Needed: the belly of a 115 g toy quadcopter, 60,000 a year. It houses cell and control board and ties the arms together. Datum: ground under the craft's centre, z up, nose −y.

- Cell: 45 x 25.5 x 8.3 mm, slides in from the rear, front end at y −23. It must stay apart from the board and be cooled.
- Board: 41 x 35 mm, underside z 39, 1.4 mm screws at (±18,±15). Its switch has a 1.5 mm square knob at (19,0), 2 mm travel along y.
- Upper frame: seam z 38, nose and tail 41.5; 1.7 mm screws at (±11,−26.3) and (±20,24) enter from below, through 3.6 mm collars ending at z 42.1.
- Arm covers: begin 46.15 mm out along each diagonal, inner face of their floor z 35.2; 5.2 mm posts at (±37.5,−37.5) and (±39.5,35.3).
- Cell door: M2 screw at (0,34), undone at every charge.
- A 0.5 m fall pulls the arm covers outward.

Two jobs shape this part: a smooth bay for the cell, and a tie between the arms. It is moulded in ABS. A long slide draws the bay out to the rear, so the bay is 26.4 mm wide at its front and widens aft by 0.55° a side.

A tab at the front stops the cell. A roof closes the bay off from the board, with one window behind the cell for the supply lead. Two floor windows of 20 x 15 mm let air reach the cell, and slots in the belly cool the board.

Four tongues reach over the arm covers. Each ends in an eye round the cover's post, 2.55 mm deep and 9.0 mm wide, so that a landing pulls on a closed loop of plastic and not on a screw. The door's screw is turned too often for a thread cut in plastic, so a 5.6 mm boss on the roof takes a brass insert.

The part in build123d (millimetres):

```python
"""Lower body."""

import math
from functools import cache
from build123d import *

HALF_BASE = 75                      # rotor shafts stand on a square of 150
FRONT_POD, REAR_POD = -45, 55       # outward direction of the left pods
WALL, BAY_WALL, DRAFT, LEAST_DRAFT = 0.9, 1.05, 0.7, 0.55
ARM_TOP = 43.5
SEAM = 38
BELLY = 34.3
LEG_END = 1.5
STUB = 46                           # the lower body ends this far out along each diagonal
BODY_FRONT, BODY_REAR, WAIST = -31.5, 36.85, 25.5
ARM_ROOT = -40
ARM_SCREW_U = (-29.5, -53)
SEAM_LINE = [(ARM_ROOT, SEAM), (13.3, SEAM, 11), (20.6, 22, 55), (22.4, -2)]
BELLY_LINE = [(ARM_ROOT, BELLY), (10.5, BELLY, 10), (17.6, 20, 42), (18.9, -2)]
POD_PLAN = [(-27, 6.7, 50), (1.5, 12.6, 12), (19, 3.8, 15), (30, 2.2, 0)]
COVER_POD_PLAN = [*POD_PLAN[:2], (20.2, 3.4, 10), (30, 6.4, 0)]
SEAM_RISE = [(30, 35), (16, 41.5)]  # the seam climbs toward the nose and tail
PILOT = 1.1
BOSS = 3.2
BIG_CLEAR = 1.95
BIG_HEAD_ROOM = 3.6
BIG_BOSS = 3.6
PLAY = 0.2                          # between mouldings that slip together
BODY_SCREWS = [(11, -26.3), (-11, -26.3), (20, 24), (-20, 24)]
BODY_SCREW_Z = 41.1
COLLAR_Z = 42.1
COVER_POST = BOSS + 2
EYE_WALL = 1.2
EYE_Z = 35.35
EYE_TOP = 37.9
EYE_D, EYE_HALF, EYE_R, TONGUE_L, TONGUE_HALF = COVER_POST + 0.3, 4.6, 4.4, 11, 4.2
TONGUE_TOP = [(-12, 35.3), (-2.5, EYE_TOP), (5, EYE_TOP)]  # (outward from the eye, height)
CELL_FRONT = -23
BAY_HALF, BAY_FLOOR, BAY_FLARE = 13.2, 25.4, 0.3  # at the open front; the bay widens aft by its draft
TRAY_TOP_HALF, TRAY_FRONT, TRAY_REAR, TRAY_LEAN = 16.2, -20.5, 30.4, 0.5
TAB_HALF, TAB_H, LOOP_Y, LOOP_W, LOOP_SLOT, LOOP_Z = 4.3, 2.4, -14, 4, 7, 22.4
FLOOR_WINDOWS, FLOOR_WINDOW_HALF, LEAD_WINDOW = [(-10, 5), (7.5, 22.5)], 10, (-13, -5.5, 23.2, 29.5)
BELLY_VENTS_AT, BELLY_VENT, BELLY_VENT_PITCH = (19.6, 8), (7, 1.5), 3
DOOR_SCREW = (0, 34)
DOOR_SCREW_D = 2
INSERT_D, INSERT_L, INSERT_BOSS = 3, 3, 5.6
BOARD_Z = 39
BOARD_SCREWS = [(x, y) for x in (-18, 18) for y in (-15, 15)]
SWITCH_AT = (19, 0)
SWITCH_TRAVEL = 2
KNOB = 1.5
CORNERS = [(1, -1), (-1, -1), (-1, 1), (1, 1)]  # front left, front right, rear right, rear left
PODS = [Pos(x * HALF_BASE, y * HALF_BASE) * Rot(0, 0, 90 + x * ((REAR_POD if y > 0 else FRONT_POD) - 90)) for x, y in CORNERS]


def tan(degrees):
    return math.tan(math.radians(degrees))


def on_pod(pod, u, v, *more):
    """A point of a pod's own frame (u outward, v across) in the craft's plan."""
    p = (pod * Pos(u, v)).position
    return (p.X, p.Y, *more)


def both_sides(half):
    """Closes the +x half of an outline, given from front to rear, with its mirror image."""
    return [*half, *((-x, y, *r) for x, y, *r in reversed(half))]


def box_outline(x0, x1, y0, y1, radius=0):
    return [(x0, y0, radius), (x1, y0, radius), (x1, y1, radius), (x0, y1, radius)]


def bends(corners, closed):
    """For each corner: its point, the ways in and out, its radius and the angle turned to the left."""
    points = [Vector(c[0], c[1]) for c in corners]
    for i, p in enumerate(points):
        way_in = (p - points[i - 1] if closed or i else points[1] - p).normalized()
        way_out = (points[(i + 1) % len(points)] - p).normalized() if closed or i < len(points) - 1 else way_in
        yield p, way_in, way_out, corners[i][2] if len(corners[i]) > 2 else 0, math.atan2(way_in.cross(way_out).Z, way_in.dot(way_out))


def inset(corners, by, closed=True):
    """The same line moved to its left: inward, for an outline that runs anticlockwise."""
    moved = []
    for p, way_in, way_out, radius, turn in bends(corners, closed):
        q = p + Vector(0, 0, 1).cross(way_in + way_out).normalized() * (by / math.cos(turn / 2))
        moved.append((q.X, q.Y, radius and max(radius - math.copysign(1, turn) * by, 0.1)))
    return moved


def line(corners, closed=True):
    """Straight lines through corners (x, y), rounded where a radius follows."""
    edges, ends = [], []
    for p, way_in, way_out, radius, turn in bends(corners, closed):
        reach = radius * math.tan(abs(turn) / 2)
        ends.append((p - way_in * reach, p + way_out * reach, way_in))
    for i, (start, end, way) in enumerate(ends):
        if (end - start).length > 1e-6:
            edges.append(Edge.make_tangent_arc(start, way, end))
        if closed or i < len(ends) - 1:
            edges.append(Edge.make_line(end, ends[(i + 1) % len(ends)][0]))
    return Wire(edges)


def tapered(corners, z0, z1, draft=DRAFT, at=None):
    """A prism from z0 that narrows toward z1; it has the given outline at the height `at`, or at z0."""
    rate = tan(draft) * math.copysign(1, z1 - z0)
    return Solid.make_loft([Pos(0, 0, z) * line(inset(corners, rate * (z - (z0 if at is None else at)))) for z in (z0, z1)], ruled=True)


def post(x, y, d, z0, z1, draft=DRAFT):
    """A round post or pocket that has the diameter d at its tip z1 and widens toward its root z0."""
    return Solid.make_cone(d / 2 + abs(z1 - z0) * tan(draft), d / 2, abs(z1 - z0), Plane((x, y, z0), z_dir=(0, 0, z1 - z0)))


def pin(x, y, d, z0, z1):
    return Solid.make_cylinder(d / 2, abs(z1 - z0), Plane((x, y, min(z0, z1))))


def pilot(x, y, mouth, end, d=PILOT):
    """The cored hole for a thread-forming screw."""
    return post(x, y, d - abs(end - mouth) * tan(DRAFT), mouth, end)


def under(profile, half, plane=Plane.XZ, floor=-30):
    """All that lies under a side profile, to `half` on each side of its plane."""
    face = Face(line([*profile, (profile[-1][0], floor), (profile[0][0], floor)]))
    return Solid.extrude(plane.offset(-half) * face, plane.z_dir * 2 * half)


def craft_outline(pod_plan):
    front, rear = ([*(on_pod(pod, u, -v, r) for u, v, r in pod_plan), *(on_pod(pod, u, v, r) for u, v, r in reversed(pod_plan))] for pod in (PODS[0], PODS[3]))
    return both_sides([(15, BODY_FRONT, 4), on_pod(PODS[0], -58, -7.7, 50), *front, on_pod(PODS[0], -58, 7.7, 50), (WAIST, -11, 12),
                       (WAIST, 13, 12), (48, 33.5, 60), *rear, (43.5, 42.5, 30), (24, BODY_REAR, 30)])


HULL_PLAN = craft_outline(COVER_POD_PLAN)
ARM_SCREWS = [[on_pod(pod, ARM_SCREW_U[0], 0), on_pod(pod, ARM_SCREW_U[1], 0) if y < 0 else (x * 39.5, 35.3)] for pod, (x, y) in zip(PODS, CORNERS)]


def diamond(reach, top=50):
    """The middle of the craft, to `reach` along each diagonal."""
    far = reach * math.sqrt(2)
    return tapered([(far, 0), (0, far), (-far, 0), (0, -far)], -30, top, 0)


def beneath(profile, lift=0):
    """All that lies under one of the arms' side profiles, in the whole craft."""
    profile = inset(profile, lift, closed=False)
    return diamond(76, profile[0][1]).fuse(*(pod * under(profile, 16) for pod in PODS)).clean()


def beneath_seam(lift=0):
    hump = both_sides([(x, z + lift) for x, z in SEAM_RISE])
    return beneath(SEAM_LINE, lift).fuse(under(hump, 45)).clean()


def edges_along(solid, height):
    """The edges between a solid's upright sides and the faces that lie at the given end of them: 1 the top, -1 the bottom."""
    sides = [f for f in solid.faces() if abs(f.normal_at().Z * height - math.sin(math.radians(DRAFT))) < 2e-3]
    crown = [f for f in solid.faces() if f.normal_at().Z * height > 0.03]
    return list({e for f in sides for e in f.edges()} & {e for f in crown for e in f.edges()})


@cache
def hull_room(wall):
    """The whole underside of the craft, from the belly up past the seam, less a wall."""
    with BuildPart() as body:
        add(tapered(inset(HULL_PLAN, wall), 44 + wall, LEG_END - wall, at=SEAM))
        add(beneath(BELLY_LINE, wall), mode=Mode.SUBTRACT)
        if not wall:
            fillet(edges_along(body.part, -1), WALL)
    return body.part


def diagonal(arm):
    """The frame of a light cover: x runs along its arm's diagonal."""
    return Rot(0, 0, math.degrees(math.atan2(CORNERS[arm][1], CORNERS[arm][0])))


def bay_draft(y):
    """How far floor, walls and roof of the cell's bay have drawn back at y."""
    return (min(y, TRAY_REAR) - TRAY_FRONT) * tan(LEAST_DRAFT)


def bay(front, rear):
    """The room for the cell: smooth from end to end, with a flared mouth that faces aft."""
    stations = [(front, 0), (TRAY_REAR - 1, 0), (TRAY_REAR, BAY_FLARE), (rear, BAY_FLARE)]
    sections = [Plane.XZ.offset(-y) * line(box_outline(-BAY_HALF - bay_draft(y) - flare, BAY_HALF + bay_draft(y) + flare, BAY_FLOOR - bay_draft(y) - flare, BELLY + bay_draft(y))) for y, flare in stations]
    return Solid.make_loft(sections, ruled=True)


def tray_bottom(y):
    return BAY_FLOOR - BAY_WALL - bay_draft(y)


def bay_plan():
    """The outside of the bay's walls."""
    half = lambda y: BAY_HALF + BAY_WALL + (y - TRAY_FRONT) * tan(LEAST_DRAFT)
    return both_sides([(half(y), y) for y in (TRAY_FRONT - 2, BODY_REAR + 1)])


def tray_end(y):
    """The outline of the gussets at one end of the tray."""
    foot = BAY_HALF + BAY_WALL + bay_draft(y) + 0.1
    return both_sides([(foot, tray_bottom(y) - 1), (foot, tray_bottom(y) + 1), (TRAY_TOP_HALF, BELLY + WALL / 2)])


def tray():
    """The battery tray, with a pair of gussets at each end; its ends lean."""
    side = [(TRAY_FRONT, tray_bottom(TRAY_FRONT)), (TRAY_REAR, tray_bottom(TRAY_REAR)), (TRAY_REAR + TRAY_LEAN, BELLY + WALL / 2), (TRAY_FRONT - TRAY_LEAN, BELLY + WALL / 2)]
    with BuildPart() as body:
        add(tapered(bay_plan(), BELLY + 1, 20, at=BAY_FLOOR))
        for y, way in ((TRAY_FRONT, -1), (TRAY_REAR, 1)):
            slab = tapered(box_outline(-20, 20, *sorted((y - way * WALL, y + way * 2))), BELLY + 1, 20, at=BAY_FLOOR)
            add(Solid.extrude(Plane.XZ.offset(-y + 3) * Face(line(tray_end(y))), (0, 6, 0)) & slab)
        add(Solid.extrude(Plane.YZ.offset(-20) * Face(line(side)), (40, 0, 0)), mode=Mode.INTERSECT)
    return body.part


def loop_slot(front=LOOP_Y - LOOP_W):
    """The way through the flat loop under the tray."""
    ends = [(y, tray_bottom(y)) for y in (front, LOOP_Y + LOOP_W / 2 + 0.1)]
    return under(ends, LOOP_SLOT / 2, Plane.YZ, LOOP_Z + WALL)


ROOF_Z = BELLY + bay_draft(TRAY_REAR)  # the roof's underside, at the mouth
TRAY_WINDOWS = [box_outline(-FLOOR_WINDOW_HALF, FLOOR_WINDOW_HALF, *ends, 2) for ends in FLOOR_WINDOWS]
EYES = [Pos(*inner) * diagonal(arm) for arm, (_, inner) in enumerate(ARM_SCREWS)]


def tongues(more=0):
    """For each arm, the outline of the tongue whose eye lies round the light cover's inner post"""
    half = [(-TONGUE_L - more, TONGUE_HALF + more, 0.5), (EYE_D / 2 + EYE_WALL + more, EYE_HALF + more, EYE_R + more)]
    outline = [*((u, -v, r) for u, v, r in half), *reversed(half)]
    return [[on_pod(eye, *corner) for corner in outline] for eye in EYES]


with BuildPart() as body:
    add(hull_room(0))
    add(beneath_seam(), mode=Mode.INTERSECT)
    add(diamond(STUB), mode=Mode.INTERSECT)
    add(hull_room(WALL), mode=Mode.SUBTRACT)
    # The tongues tie the arms' undersides together, and the light covers carry the body by them. Each rises from the belly to a deep eye, which takes the pull of a hard landing
    over_covers = diamond(70, EYE_Z) - diamond(STUB)
    add([(tapered(outline, BELLY + 0.5, SEAM, at=EYE_Z) & eye * under(TONGUE_TOP, 2 * EYE_HALF)) - over_covers for eye, outline in zip(EYES, tongues())])
    add([eye * post(0, 0, EYE_D, EYE_Z, EYE_TOP) for eye in EYES], mode=Mode.SUBTRACT)
    # The tray, and the roof that shuts the whole cell off from the board; the boss of the door's insert stands on it
    roof = tapered(inset(bay_plan(), -BAY_FLARE), BELLY + 0.3, BELLY + 2) & under([(y, BELLY + BAY_WALL + bay_draft(y)) for y in (TRAY_FRONT - 3, TRAY_REAR, BODY_REAR + 2)], 20, Plane.YZ)
    add([tray(), roof.fuse(post(*DOOR_SCREW, INSERT_BOSS, ROOF_Z + 0.3, ROOF_Z + WALL + INSERT_L)) & hull_room(WALL / 3)])
    # The loop under the tray, and the tab that stops the cell
    with BuildSketch(Plane.XZ.offset(-LOOP_Y)):
        Polygon((-6.5, tray_bottom(LOOP_Y) + 0.3), (-4.8, LOOP_Z), (4.8, LOOP_Z), (6.5, tray_bottom(LOOP_Y) + 0.3), align=None)
    extrude(amount=LOOP_W / 2, both=True)
    add([bay(TRAY_FRONT - 1, BODY_REAR + 1), loop_slot()], mode=Mode.SUBTRACT)
    with BuildSketch(Plane.XZ.offset(-CELL_FRONT + 0.05)):
        add(Face(line(both_sides([(TAB_HALF - 0.6, BELLY - TAB_H, 1), (TAB_HALF, BELLY + 0.5, 0)]))))
    extrude(amount=1.1)
    # Two windows in the floor cool the cell; one in the roof, behind the cell, passes the supply lead
    add([tapered(outline, BAY_FLOOR + 0.5, 22) for outline in TRAY_WINDOWS], mode=Mode.SUBTRACT)
    add(tapered(box_outline(*LEAD_WINDOW, 1.5), ROOF_Z + 2, BELLY - 1), mode=Mode.SUBTRACT)
    # Slot for the knob of the power switch, and vents under the motors' transistors
    with BuildSketch(Plane.XY.offset(BELLY)):
        with Locations(SWITCH_AT):
            RectangleRounded(KNOB + 0.7, KNOB + SWITCH_TRAVEL + 0.7, 0.4)
        with Locations(*((x * BELLY_VENTS_AT[0], y * BELLY_VENTS_AT[1]) for x, y in CORNERS)), GridLocations(0, BELLY_VENT_PITCH, 1, 3):
            SlotOverall(*BELLY_VENT)
    extrude(amount=WALL, mode=Mode.SUBTRACT)
    # Sunk posts for the body screws, bosses for the board, and the insert's seat
    add([post(*p, BIG_HEAD_ROOM + 2 * WALL, BELLY + 0.5, ARM_TOP - WALL) for p in BODY_SCREWS])
    add([post(*p, BIG_HEAD_ROOM, BELLY - 1, BODY_SCREW_Z) for p in BODY_SCREWS], mode=Mode.SUBTRACT)
    add([hole for p in BODY_SCREWS for hole in (pin(*p, BIG_CLEAR, BELLY, ARM_TOP), post(*p, BIG_BOSS + PLAY, ARM_TOP, COLLAR_Z, 5))], mode=Mode.SUBTRACT)
    add([post(*p, BOSS, BELLY + 0.5, BOARD_Z) for p in BOARD_SCREWS])
    add([pilot(*p, BOARD_Z, BELLY + WALL + 0.05) for p in BOARD_SCREWS], mode=Mode.SUBTRACT)
    add([pin(*DOOR_SCREW, INSERT_D, ROOF_Z + WALL, BOARD_Z + 1), pin(*DOOR_SCREW, DOOR_SCREW_D + 0.3, BELLY, BOARD_Z)], mode=Mode.SUBTRACT)

result = body.part
```
